- End stop for a rocking suspension beam: it must meet the beam when that leg has dropped by 12 degrees.
- Datum: the beam's pivot; x along the robot, y up, beam level.
- It sits on a 16 mm post at (62, -68), in a space 15 mm long between a plate and the post's head.
- The beam is 10 mm thick and runs within that length. Its leg is 30 mm wide, with its centre line from (66, -2) to (190, -105).
- Load: 290 N, when one wheel carries all of that side; shocks come on top.
- Sun, rain and grit, -10 to 40 °C.
- 160 a year.

The stop angle sets the size. With the leg 12 degrees down, its centre line passes 34.1 mm from the post's axis. Half the leg's width is 15 mm, so the buffer's radius is 19.1 mm. With the beam level, the gap is 19 mm.

A plain ring is enough: 38.2 mm outside, 16 mm bore, 15 mm long. It fills the post's length, so it can't slide off the beam's path. It can also be turned to a fresh side when it wears. The 11 mm of rubber round the post takes the shock before metal meets metal; how hard a blow it takes is to be tested.

EPDM stands sun and ozone. The ring is cut from 15 mm sheet, so it needs no mould.

The part in build123d (millimetres):

```python
"""Buffer, drawn about its post's axis, which stands at (62, -68) from the beam's pivot; z runs along the post."""

import functools
from build123d import *

WHEELBASE = 380
TYRE_D = 200
AXLE_Z = TYRE_D / 2
PIVOT_Z, ROCK = 205, 12
DROP = PIVOT_Z - AXLE_Z
BEAM_W = 30
BEAM_KNEE = (66, -2)
EYE_X = 62
EYE_Z = 137
STOP_D = 16
BUFFER_W = 15
UP = (Align.CENTER, Align.CENTER, Align.MIN)


def buffer_radius():
    """The buffer that the beam's leg just meets when it has dropped by ROCK."""
    eye = Vector(EYE_X, EYE_Z - PIVOT_Z).rotate(Axis.Z, ROCK) - Vector(BEAM_KNEE)
    leg = (Vector(WHEELBASE / 2, -DROP) - Vector(BEAM_KNEE)).normalized()
    return round(abs(leg.cross(eye).Z) - BEAM_W / 2, 1)


@functools.cache
def make_buffer():
    with BuildPart() as buffer:
        Cylinder(buffer_radius(), BUFFER_W, align=UP)
        Hole(STOP_D / 2)
    return buffer.part


result = make_buffer()
```
